Eight times a year we hang a spindle motor of 22 kW, 156 kg with its pulley, in the arm of a milling head, on a plate that lets it move 8 up and down to tighten the belt. From the motor's axis and the arm's side face: the arm's opening is 284 high, with four M12 threads 105 to each side and 166 above and below; the motor comes from behind, with a spigot 250 x 5 and four holes of 17.5 on a circle of 300; a take-up screw pushes up from 186 below, 83 toward the column. The driven pulley, 259 across, turns 35 outside the face, 287 below and 66 away from the column, and two M8 posts for the belt's guard stand 136 below and 136 toward the column, and 20 above and 100 away from it.

The belt runs true only if the motor's shaft stands square to the arm. The plate is therefore ground on both faces, after being plasma-cut from S235.

It measures 300 by 372 and laps the arm's opening by 44 above and below, where the M12 screws hold it. They stand in upright slots with 8 of travel, and the take-up screw lifts the plate by its lower edge.

The thickness of 25 serves both sets of screws. The motor's M16 screws come from behind and find 25 of thread, so no nuts stand out toward the belt. The M12 heads are sunk by 13: the driven pulley turns only 10 from the plate, and a head 12 high would clear its rim by only 1.

The slot beside that pulley stands out of line with the others, 120 away from the column and 158 below the motor's axis. Its screw must be loosened and locked each time the belt is tightened, with the pulley on. At 105 and 166 it would stand 127 from the pulley's axis, and a straight key of 10 needs 135 to pass the rim; here it stands 140 away. The arm's designer is asked to move the thread to suit, 15 farther from the column and 8 higher, which leaves 10 of iron between it and the opening.

A seat of 250, 6 deep, centres the motor, and the shaft passes through a hole of 170. The guard's posts screw into the plate, so the guard moves with the motor.

CAD program (CadQuery, mm):

```python
"""Motor plate. Its screws stand in slots, so that the take-up screw can lift it and tighten the belt."""

import math
import cadquery as cq

SPINDLE_MOTOR = (260, 300, 17.5, 250, 5, 18, 48, 110, 560)
SLOW_MODULE, SPINDLE_TEETH, IDLER_TEETH, PINION_TEETH = 6, 30, 36, 18
FAST_MODULE, WHEEL_TEETH, INPUT_TEETH = 4, 60, 20
TRAIN_ANGLES, BELT_SPAN = (81, 87.5, 90, 103), 294.4
MOTOR_PLATE = (300, 372)
MOTOR_PLATE_T = 25
TAKE_UP = 8
GUARD_LOBE = (-190, 890)

FLANGE_THREAD = 16
POST_THREAD = 8
PLATE_SCREWS = [(-105, 166), (105, 166), (105, -166), (-120, -158)]  # the last lets a key pass the driven pulley
SCREW_GRIP = 12
SLOT_WIDTH, SEAT_WIDTH = 13.5, 20


def radial(radius, angle, centre=(0, 0)):
    return centre[0] + radius * math.cos(math.radians(angle)), centre[1] + radius * math.sin(math.radians(angle))


MESHES = [(SLOW_MODULE, SPINDLE_TEETH, IDLER_TEETH), (SLOW_MODULE, IDLER_TEETH, IDLER_TEETH), (SLOW_MODULE, IDLER_TEETH, PINION_TEETH), (FAST_MODULE, WHEEL_TEETH, INPUT_TEETH)]
CENTRES = [(0, 0)]
for (mesh_module, driven, driver), lean in zip(MESHES, TRAIN_ANGLES):
    CENTRES.append(radial(mesh_module * (driven + driver) / 2, lean, CENTRES[-1]))
MOTOR_CENTRE = radial(BELT_SPAN, TRAIN_ANGLES[-1], CENTRES[-1])

# The guard posts, seen from the motor's axis
GUARD_POSTS = [
    (MOTOR_CENTRE[0] - (GUARD_LOBE[0] - 8), GUARD_LOBE[1] - 10 - MOTOR_CENTRE[1]),
    (-100, 20),
]

plate = (
    cq.Workplane("XY")
    .rect(*MOTOR_PLATE)
    .extrude(MOTOR_PLATE_T)
    .edges("|Z")
    .fillet(15)
)

# The motor's spigot sits in the back; its flange screws and the guard posts are tapped through
plate = (
    plate.faces("<Z")
    .workplane(origin=(0, 0, 0))
    .hole(SPINDLE_MOTOR[3], SPINDLE_MOTOR[4] + 1)
    .faces(">Z")
    .workplane(origin=(0, 0, 0))
    .hole(170)
    .pushPoints([radial(SPINDLE_MOTOR[1] / 2, angle) for angle in (45, 135, 225, 315)])
    .hole(FLANGE_THREAD)
    .pushPoints(GUARD_POSTS)
    .hole(POST_THREAD)
)

# Counterbored slots for the plate's own screws
plate = (
    plate.faces(">Z")
    .workplane(origin=(0, 0, 0))
    .pushPoints(PLATE_SCREWS)
    .slot2D(TAKE_UP + SEAT_WIDTH, SEAT_WIDTH, 90)
    .cutBlind(-(MOTOR_PLATE_T - SCREW_GRIP))
    .pushPoints(PLATE_SCREWS)
    .slot2D(TAKE_UP + SLOT_WIDTH, SLOT_WIDTH, 90)
    .cutThruAll()
)

result = plate
```
